The battery hatch of an outdoor robot has a raised frame, and you have its rear bar. 60 a year.

Datum: the line of the bar's deck screws, on the deck's top face.
- Two side bars, 35 mm high, have their inner faces at y ±95. The bar closes the gap between them, bedded in sealant.
- M5 screws come up through the 4 mm deck at y ±85.
- A lid with a sponge gasket lies across all the bars. Its edge is 6 mm behind the datum line.
- The battery pack drops past 7.5 mm in front of that line.
- Two membrane vents let out what the batteries give off, which gathers at the top. Each has an M12 x 1.5 thread 10 mm long and a hexagon 17 mm across flats, which must not touch the lid.

A straight bar with a few holes needs no more than sawing, drilling and tapping, so I take 6061 flat bar of 12 x 35 mm, cut to 190 mm.

The 12 mm are centred on the screw line. The outside is then flush with the lid's edge, the pack still passes with 1.5 mm to spare, and the vents' 10 mm threads end inside the bar, where the pack can't catch on them. The width also leaves 3.5 mm of metal on each side of the M5 threads, which are 10 mm deep from below.

The vents sit at y ±60, 24 mm above the deck. A 17 mm hexagon measures 19.6 over its corners, so it ends 1.2 mm under the top face: as high as it can go with a little room for the spanner. Black anodising protects the bar outdoors.

The part in build123d (millimetres):

```python
"""Coaming rear."""

from build123d import *

X = Vector(1, 0, 0)
Z = Vector(0, 0, 1)
BASE = (Align.CENTER, Align.CENTER, Align.MIN)


def grid(xs, ys):
    return [(x, y) for x in xs for y in ys]


def pair(half, middle=0):
    return middle + half, middle - half


PITCH = {3: 0.5, 4: 0.7, 5: 0.8, 6: 1, 8: 1.25, 12: 1.5, 16: 1.5, 20: 1.5}  # M12 and over: gland threads
BAY_SIDE = 107
COAMING = 12
COAMING_HEIGHT = 35
BAY_INSIDE = BAY_SIDE - COAMING
END_BAR_SCREW_YS = pair(85)
BAY_VENTS = grid(pair(60), [24])  # under the hatch, where what the pack gives off at rest gathers; it is charged outside the hull


def mouths(points, along):
    return Locations(*[Plane(origin=p, z_dir=along) for p in points])


def drill(d, points, along, depth):
    with mouths(points, along):
        Cylinder(d / 2, depth, align=BASE, mode=Mode.SUBTRACT)


def drill_blind(d, points, along, depth):
    """A hole that ends in the drill's point."""
    drill(d, points, along, depth)
    with mouths([Vector(p) + along * depth for p in points], along):
        Cone(d / 2, 0, 0.3 * d, align=BASE, mode=Mode.SUBTRACT)


def tap(d, points, along, depth):
    """A blind thread, drilled three pitches deeper."""
    drill(d, points, along, depth)
    drill_blind(d - PITCH[d], points, along, depth + 3 * PITCH[d])


def coaming_end():
    Box(COAMING, 2 * BAY_INSIDE, COAMING_HEIGHT, align=BASE)
    tap(5, [(0, y, 0) for y in END_BAR_SCREW_YS], Z, 10)


with BuildPart() as bar:
    coaming_end()
    drill(12, [(-COAMING / 2, y, z) for y, z in BAY_VENTS], X, COAMING)

result = bar.part
```
